- First intermediate shaft of a small gear train: takes the motor's speed from a pressed-on wheel and passes it on through its own pinion.
- Datum: flange face of the lower bush, z = 0.
- Bushes: oil-soaked bronze, 2 mm bore, 2.5 mm long. The upper one's flange face is at z = 8.1.
- Pressed-on wheel: 3 mm bore, 1.6 mm thick, sits at z = 6.0 to 7.6 and goes on from above.
- Driven gear: module 0.3, 54 teeth, profile shift -0.3, 20° pressure angle, z = 3.6 to 5.5, centre distance 9.9 mm.
- Torque up to 0.19 N m; up to about 26,000 rpm in the fastest joint, at less torque.
- Greased, indoors.
- 400 a year.

The centre distance fixes the pinion: 2 × 9.9 / 0.3 - 54 = 12 teeth. So few would be undercut, so the profile is shifted by +0.3, matching the gear's -0.3.

At 0.19 N m the teeth carry 0.19 / 0.0018 = 106 N on a 1.9 mm wide mate. That calls for hard teeth on a tough core: 16MnCr5, turned, hobbed, case-hardened and ground.

The pinion is 2.6 mm long and overlaps its mate at both ends. Below it the shaft is 2.9 mm, under the 3.03 mm tooth root, so the hob runs out freely. Above it is a 3.012 mm seat. The wheel is pressed down that seat until it rests on the pinion's end, which sets its height.

The journals are 1.97 mm, for 0.03 mm of running play. The shoulders leave 0.1 mm at each bush.

CAD program (CadQuery, mm):

```python
"""First shaft. The flange face of the lower bush, the brief's datum, lies at z = 6 here."""

from math import acos, cos, degrees, pi, radians, sin, tan
import cadquery as cq


def polar(radius, angle):
    return (radius * cos(radians(angle)), radius * sin(radians(angle)))


LEAD = 0.3  # chamfer on both ends of the shaft
SHELF = 5.5
MODULE, PINION, SHIFT = 0.3, 12, 0.3
BACKLASH = 0.03
PRESSURE_ANGLE = 20
RUN = 0.03
END_PLAY = 0.1
BUSH_BORE, BUSH_LENGTH, BUSH_FLANGE_T = 2, 2, 0.5
GEAR_GAP = 0.5  # between faces that pass over each other; the end play of two shafts leaves 0.3 of it
BUSH_TOP = SHELF + BUSH_FLANGE_T
WHEEL_3_Z, WHEEL_3_W, WHEEL_2_W, WHEEL_1_W = BUSH_TOP + END_PLAY, 3, 1.9, 1.6
WHEEL_2_Z = WHEEL_3_Z + WHEEL_3_W + GEAR_GAP
WHEEL_1_Z = WHEEL_2_Z + WHEEL_2_W + GEAR_GAP
SEAT_1 = 3
SMALL_NECK = 2.9
WHEEL_PRESS = 0.012  # ground seats, 0.4 % tight at most, set with retaining compound
GEAR_PLATE_Z = WHEEL_1_Z + WHEEL_1_W + GEAR_GAP + BUSH_FLANGE_T


def teeth(plane, module, count, shift=0):
    """An involute gear's outline, with a tooth on +x."""
    pitch, angle = module * count / 2, radians(PRESSURE_ANGLE)
    base, tip, root = pitch * cos(angle), pitch + module * (1 + shift), pitch - module * (1.25 - shift)
    thick = module * (pi / 2 + 2 * shift * tan(angle)) - BACKLASH

    def half(radius):
        roll = acos(min(base / radius, 1))
        return degrees(thick / 2 / pitch + tan(angle) - angle - tan(roll) + roll)

    flank = 0.6 * base + 0.4 * tip
    outline = plane.moveTo(*polar(root, -half(base)))
    for k in range(count):
        middle = 360 * k / count
        if k > 0:
            outline = outline.lineTo(*polar(root, middle - half(base)))
        outline = (
            outline.lineTo(*polar(base, middle - half(base)))
            .threePointArc(polar(flank, middle - half(flank)), polar(tip, middle - half(tip)))
            .lineTo(*polar(tip, middle + half(tip)))
            .threePointArc(polar(flank, middle + half(flank)), polar(base, middle + half(base)))
            .lineTo(*polar(root, middle + half(base)))
        )
    return outline.close()


def shaft_steps():
    """(diameter, from z, to z) of each step, journals included."""
    journal, length = BUSH_BORE - RUN, BUSH_LENGTH + BUSH_FLANGE_T
    seat_top = GEAR_PLATE_Z - BUSH_FLANGE_T - END_PLAY
    return [
        (journal, WHEEL_3_Z - length, WHEEL_3_Z),
        (SMALL_NECK, WHEEL_3_Z, WHEEL_1_Z),
        (SEAT_1 + WHEEL_PRESS, WHEEL_1_Z, seat_top),
        (journal, seat_top, seat_top + length),
    ]


def make_first_shaft():
    shaft = cq.Workplane("XY")
    for d, z0, z1 in shaft_steps():
        shaft = shaft.union(cq.Workplane("XY", origin=(0, 0, z0)).circle(d / 2).extrude(z1 - z0))
    shaft = shaft.faces("<Z or >Z").edges().chamfer(LEAD)

    pinion_z = WHEEL_2_Z - 0.2
    pinion = teeth(cq.Workplane("XY", origin=(0, 0, pinion_z)), MODULE, PINION, SHIFT).extrude(WHEEL_1_Z - pinion_z)
    return shaft.union(pinion)


result = make_first_shaft()
```
